A toy ant needs a head that a child fits by hand, without glue, onto an upright neck. The neck is a 3 mm board standing across the body, 22 mm wide at its top. A slot for the head, 2.9 mm wide, runs 9.5 mm down from that top edge on the centre line. Take the bottom of this slot as datum: the neck continues solid below it, and the body's lid lies 15 mm below and must be able to tilt out under the head. The head carries a self-adhesive 17 mm wobbly eye on each side and a pair of feelers made from one 6 mm chenille stem. It should read as an ant in profile and be brightly coloured. Loads are only handling, indoors. Yearly need: 1,500.

Seen from the side, an ant's head is all outline, so a flat profile is enough. I laser cut it from 3 mm MDF with red faces, about 50 mm long and 50 mm high, with a rounded skull, a snout and a narrow throat.

It joins the neck as a cross-lap. A slot 9 mm deep runs up from the head's foot and straddles the solid neck, while the board above it drops into the neck's own 9.5 mm slot. That gives 18.5 mm of lap, which keeps the head upright even if the grip loosens. The slot is 2.9 mm wide for 3 mm board, and a 0.5 mm flare at its mouth helps it start. The grip varies with the board's real thickness, so each batch needs a gauge check.

The foot ends 6 mm above the lid, which leaves room for tilting it out. A 2.5 mm hole in the brow squeezes the chenille's pile, and the wire is bent on both sides. The skull gives the 17 mm eyes a flat seat.

The part in CadQuery (millimetres):

```python
"""Head in profile, x forward and y up. The origin is the middle of the slot's mouth at the foot, 9 mm below the bottom of the neck's slot."""

import cadquery as cq

BOARD = 3
CROSS_GRIP, CROSS_LEAD = 0.1, 0.5  # the head's cross slots are this much under the board, and have a lead-in
HEAD_LAP = 9  # where the two cross slots meet
HEAD_NAPE = [(-13, 0), (-8.5, 8.5), (-7.5, 19)]
HEAD_SKULL = [(-14.5, 23), (-20, 26.5), (-23.7, 36), (-19.5, 45.5), (-6, 50.2), (7.5, 46.8), (15.5, 40), (19.5, 32)]
HEAD_SNOUT = [HEAD_SKULL[-1], (24, 29.2), (26, 23.5), (23.5, 17.8), (17, 15.4), (8.5, 15)]
HEAD_THROAT = [HEAD_SNOUT[-1], (6.8, 7.5), (8, 0)]
BROW_AT, BROW_HOLE = (13, 38.5), 2.5


def cross_slot(depth):
    """Half of the joint between head and neck: its mouth lies at the origin, and it runs along +y."""
    half = (BOARD - CROSS_GRIP) / 2
    return (
        cq.Workplane("XY")
        .polyline([(half + CROSS_LEAD, 0), (half, CROSS_LEAD), (half, depth), (-half, depth), (-half, CROSS_LEAD), (-half - CROSS_LEAD, 0)])
        .close()
    )


head = (
    cq.Workplane("XY")
    .moveTo(*HEAD_NAPE[0])
    .threePointArc(*HEAD_NAPE[1:])
    .lineTo(*HEAD_SKULL[0])
    .spline(HEAD_SKULL[1:], includeCurrent=True)
    .spline(HEAD_SNOUT[1:], includeCurrent=True)
    .threePointArc(*HEAD_THROAT[1:])
    .close()
    .moveTo(*BROW_AT)
    .circle(BROW_HOLE / 2)
    .extrude(BOARD)
    .cut(cross_slot(HEAD_LAP).extrude(BOARD))
)

result = head
```
